One rivet is both the hinge of a carabiner's gate and the stop for the lock sleeve that turns round that gate. Measure from the gate's middle plane, along the rivet.
- Gate: a 7 mm round bar, forked. The hole is 2.4 mm, and steps down to 1.85 mm at 2.45 mm on the far side, with a 118° cone.
- Frame's hinge leg, in the fork: 3.2 mm thick, 2.4 mm hole. It must stay free to turn.
- Sleeve: its wall lies 4.5 to 5.3 mm out. On the near side the edges of its cut-out strike the rivet, and the cut-out's floor is 1.45 mm from the rivet's axis.
- On the far side the floor of a like cut-out is 2.5 mm from the axis; with the sleeve half turned, the rivet's end lies free in its middle.
- The gate pulls with up to 800 N.
- Permanent, and proof against rain.
- Quantity: 100,000 a year.

I cold head it in 304 stainless, which is soft enough to set at assembly and needs no plating.

The stepped hole suits a shouldered shank: 2.35 mm down to the step, then a 1.8 mm tail. When the tail is set, the shoulder takes the squeeze in the far cheek, so the fork isn't pinched onto the hinge leg. The thick shank crosses both sides of the leg, and 800 N in double shear gives 800 / (2 × 4.34 mm²) = 92 MPa.

The near head has to catch the sleeve, so it is a plain cylinder, 2.7 mm across and 1.7 mm high. It reaches 5.2 mm, well into the sleeve's wall without standing out of it, and keeps 0.1 mm from the cut-out's floor. The set head is also 2.7 mm across but only 0.8 mm high, rounded, and lies inside the sleeve.

The model, in OpenSCAD:

```openscad
// Rivet.

$fn = 96;

GATE_D = 7;
RIVET_HEAD_D = 2.7;
RIVET_HEAD_H = 1.7;
RIVET_EDGE_R = 0.25;
RIVET_HOLE = 2.4;
TAIL_HOLE = 1.85;
RIVET_PLAY = 0.05;
RIVET_STEP = 2.45;  // its shoulder seats in the far cheek, so that setting can't pinch the fork
RIVET_CONE = 118;
RIVET_SET_H = 0.8;
RIVET_SET_R = 0.5;
RIVET_D = RIVET_HOLE - RIVET_PLAY;
TAIL_D = TAIL_HOLE - RIVET_PLAY;
eps = 0.01;

// Half the section of the rivet's shank, or of its hole.
module stepped(d, tail_d, top, bottom) {
    cone = (d - tail_d) / 2 / tan(RIVET_CONE / 2);
    polygon([
        [0, top], [d / 2, top], [d / 2, -RIVET_STEP],
        [tail_d / 2, -RIVET_STEP - cone], [tail_d / 2, bottom], [0, bottom]
    ]);
}

// Half the section of a head that stands on y = 0, its outer edge rounded by r.
module head(h, r) {
    polygon([
        [0, 0],
        [RIVET_HEAD_D / 2, 0],
        for (a = [0 : 360 / $fn : 90])
            [RIVET_HEAD_D / 2 - r + r * cos(a), h - r + r * sin(a)],
        [0, h]
    ]);
}

rotate_extrude()
    union() {
        // the shank runs into both heads by eps
        stepped(RIVET_D, TAIL_D, GATE_D / 2 + eps, -GATE_D / 2 - eps);
        translate([0, GATE_D / 2])
            head(RIVET_HEAD_H, RIVET_EDGE_R);
        translate([0, -GATE_D / 2])
            mirror([0, 1])
                head(RIVET_SET_H, RIVET_SET_R);
    }
```
